An encoder's code disc needs a carrier that fixes it, in angle and in position, to a motor shaft turning at up to 6,000 rpm. The shaft's rear end is the datum: the shaft is 10.98 mm across with a flat 5.19 from its axis, and a shoulder 11.6 across stands at 4.2. The disc is 26 mm across and 0.3 thick, has a 14 mm bore with a flat 6.7 from the axis, and its rear face must lie at 3.2, while a cam turns 0.9 behind the datum. The only loads are those of starting and stopping the disc, in clean dry air, but the disc must run true and keep its angle to the shaft; plan for 800 a year.

With hardly any load, low inertia and true running decide, so the hub is turned from aluminium 6061-T6. Bore and disc seat, with their flats, are finished in one holding and so share one axis and one angle.

The hub is 4.4 mm long and stops against the shaft's shoulder, which sets the disc's position without a gauge. Its rear face then stands 0.2 behind the shaft's end, 0.7 clear of the cam. A body 18 across gives the disc a flat ring 2 mm wide to be bonded to, and a raised D-shaped seat, 13.96 across and 1 high, centres and clocks it.

An M2 set screw presses squarely on the shaft's flat. There the wall is 3.8 thick, enough to sink a 3 mm screw below the surface.

CAD program (OpenSCAD, mm):

```openscad
// Disc hub, built forward along +z from its rear face, which lies 0.2 behind the shaft's rear end; the flats face +y.

$fn = 96;

FINE_BREAK = 0.2;
GLUE = 0.04;
FLAT_DEPTH = 0.3;  // of the flats that clock the hub on the shaft and the disc on the hub
SHAFT_END_D = 11;
DISC_BORE = 14;
DISC_HUB_D = 18;
DISC_HUB_T = 3.4;
DISC_HUB_L = 4.4;

FLAT_R = SHAFT_END_D / 2 - FLAT_DEPTH;
DISC_FLAT_R = DISC_BORE / 2 - FLAT_DEPTH;
eps = 0.01;

// One side of a profile: straight up from low, then sloping by flare over the chamfer to high.
function side(r, low, high, flare) =
    [[r, low], [r, DISC_HUB_L - FINE_BREAK], [r + flare, high]];

// A round bar cut by one flat at y = flat, its front end widened (flare > 0) or narrowed (flare < 0).
module d_bar(diameter, flat, low, high, flare) {
    intersection() {
        rotate_extrude()
            polygon(concat([[0, low]], side(diameter / 2, low, high, flare), [[0, high]]));
        rotate([90, 0, 90])
            linear_extrude(height = 2 * diameter, center = true)
                polygon(concat([[-diameter, low]], side(flat, low, high, flare), [[-diameter, high]]));
    }
}

difference() {
    union() {
        cylinder(d = DISC_HUB_D, h = DISC_HUB_T);
        d_bar(DISC_BORE - GLUE, DISC_FLAT_R - GLUE / 2, 0, DISC_HUB_L, -FINE_BREAK);
    }
    d_bar(SHAFT_END_D, FLAT_R, -eps, DISC_HUB_L + eps, FINE_BREAK + eps);
    translate([0, 0, DISC_HUB_T / 2])  // M2 set screw
        rotate([-90, 0, 0])
            cylinder(r = 1, h = DISC_HUB_D / 2 + eps);
}
```
